- This pin ends the turn of a robot's waist if the control fails. A tab on the turning frame strikes it from the side.
- It stands in a swinging lever, 50 mm thick. Datum: the lever's underside, Z = 0, which slides on the base's deck.
- Lever: a 48 mm hole, with a recess 54.5 mm wide and 6 mm deep in the underside.
- Tab: from Z 100 to Z 140.
- A full-speed overrun brings about 6 kJ, shared with rubber buffers. The pin must give way before lever and tab do, at no more than 170 kN, without breaking off. It may then be renewed.
- It must not work upward out of the lever.
- 300 a year, in dusty halls.

This part is meant to bend, so I want tough steel with a low yield: S355, turned and left unhardened.

The pin ends at Z 115. Less its 1 mm chamfer, it meets the lowest 14 mm of the tab. As it bends away, the force moves to the tab's lower edge, 50 mm above the lever. S355 over 40 mm thick yields from 335 MPa. At 47.8 mm diameter the full plastic moment is 18,200 mm³ × 335 MPa = 6.1 kN m, reached at 122 kN. But 335 MPa is only the least that the standard allows; it sets no upper limit. 170 kN is reached at 467 MPa, 39% more, and that has to cover both a stronger bar and hardening as the pin bends. S355 may have a tensile strength of 470 to 630 MPa, which would bring 171 to 229 kN, so the pin as drawn misses its limit: even the softest bar passes it once it has hardened. The pin must be thinner, from just inside the lever upward and with a rounded step: at 43 mm, 630 MPa brings 167 kN. But at 335 MPa such a pin has only 4.4 kN m, and 6 kJ would bend it by up to 77°, so the tab may slip over it. Before any is fitted, one thinner pin of soft bar and one of strong bar must be bent in a press, with the force 50 mm above the grip, until each has taken 6 kJ. Neither may exceed 170 kN, break or let the force slip off.

In the lever the pin is 48.05 mm, a press fit in 48. It goes in from below, and a 54 mm head, 5 mm thick, keeps it from being drawn upward. The head starts at Z 1, so it doesn't rub on the deck.

The model, in CadQuery:

```python
"""Stop pin."""

import cadquery as cq

PRESS = 0.05

STOP_THICK = 50
STOP_PIN_D = 48
STOP_PIN_HEAD = 54

result = (
    cq.Workplane("XY", origin=(0, 0, 1))
    .circle(STOP_PIN_HEAD / 2)
    .extrude(6 - 1)
    .edges("%CIRCLE")
    .chamfer(1)
    .faces(">Z")
    .workplane()
    .circle((STOP_PIN_D + PRESS) / 2)
    .extrude(STOP_THICK - 6)
    .faces(">Z")
    .workplane()
    .circle((STOP_PIN_D - 0.2) / 2)
    .extrude(115 - STOP_THICK)
    .faces(">Z")
    .edges()
    .chamfer(1)
)
```
